Two plastic covers close the sides of a robot's forearm near the tool, where coolant splashes, and each needs a gasket that seals it to the casting's rim, 6 mm wide. From the wrist's tilt axis, the rim's outline is a 54 mm radius in front, runs straight back for 94.4 mm at ±54 mm, and tapers in a gentle curve to a 43 mm radius centred 191.4 mm behind. Collars of 7 mm on the cover, which hold the gap at 1.3 mm, stand on 11 mm screw bosses that join the rim, at +47.5 mm on the centreline and, behind the axis, at 30.4, 125.4 and 197.4 mm, at heights of ±47, ±46 and ±36.5 mm; 1,200 gaskets a year.

With the gap fixed at 1.3 mm, thickness sets the squeeze. Closed-cell foam of 2 mm is pressed by 35%, enough to follow a milled rim and a moulded cover without bowing the plastic between screws.

The gasket is a closed band 5 mm wide that follows the outline, so it stays on the 6 mm rim. At each of the seven collars it widens into an ear of 5.8 mm radius with a 7.4 mm hole. That leaves 0.2 mm round the collar, which locates the foam while the cover goes on, and at least 2.1 mm of foam round the hole, 1.8 mm of it on the boss.

The outline and the holes are symmetrical about the centreline, so the same piece turned over fits both sides of the arm. A steel-rule die cuts outline and holes in one stroke.

The model, in CadQuery:

```python
"""Fork gasket. The wrist's tilt axis is at x = 634.4, y = 0, and the tool lies toward +x."""

import cadquery as cq

Y = cq.Vector(0, 1, 0)


def both(*points):
    """Points and their mirror images in the first axis."""
    return [(u, s * v) for u, v in points for s in ((1, -1) if v else (1,))]


FOREARM = 634.4
GASKET_T = 2
GASKET_WIDTH = 5
GASKET_EAR = 5.8
GASKET_STOP_D = 7
FORK_R = 54
FORK_STRAIGHT = 540
FORK_TAIL = 443
FORK_TAIL_R = 43
COVER_POINTS = both((FOREARM + 47.5, 0), (604, 47), (509, 46), (437, 36.5))


def fork_outline(inset):
    """The side view of the fork and its covers: round at the wrist's tilt axis, tapering to a smaller round at the tail."""
    tail, drop = cq.Vector(FORK_TAIL, 0, 0), FORK_R - FORK_TAIL_R
    sweep_r = FORK_TAIL_R + ((FORK_STRAIGHT - FORK_TAIL) ** 2 + drop ** 2) / (2 * drop)
    centre = cq.Vector(FORK_STRAIGHT, FORK_R - sweep_r, 0)
    way = (tail - centre).normalized()
    flank = [centre + w * (sweep_r - inset) for w in (Y, (Y + way).normalized(), way)]
    start, middle, end = [(p.x, p.y) for p in flank]
    low_start, low_middle, low_end = [(p.x, -p.y) for p in flank]
    half = FORK_R - inset
    return (
        cq.Workplane("XY")
        .moveTo(*start)
        .threePointArc(middle, end)
        .threePointArc((FORK_TAIL - FORK_TAIL_R + inset, 0), low_end)
        .threePointArc(low_middle, low_start)
        .lineTo(FOREARM, -half)
        .threePointArc((FOREARM + half, 0), (FOREARM, half))
        .close()
    )


# A band inside the cover's rim, with an ear round each of its collars.
band = fork_outline(0).extrude(GASKET_T).cut(fork_outline(GASKET_WIDTH).extrude(GASKET_T))
ears = cq.Workplane("XY").pushPoints(COVER_POINTS).circle(GASKET_EAR).extrude(GASKET_T)
collars = cq.Workplane("XY").pushPoints(COVER_POINTS).circle(GASKET_STOP_D / 2 + 0.2).extrude(GASKET_T)

result = band.union(ears).cut(collars)
```
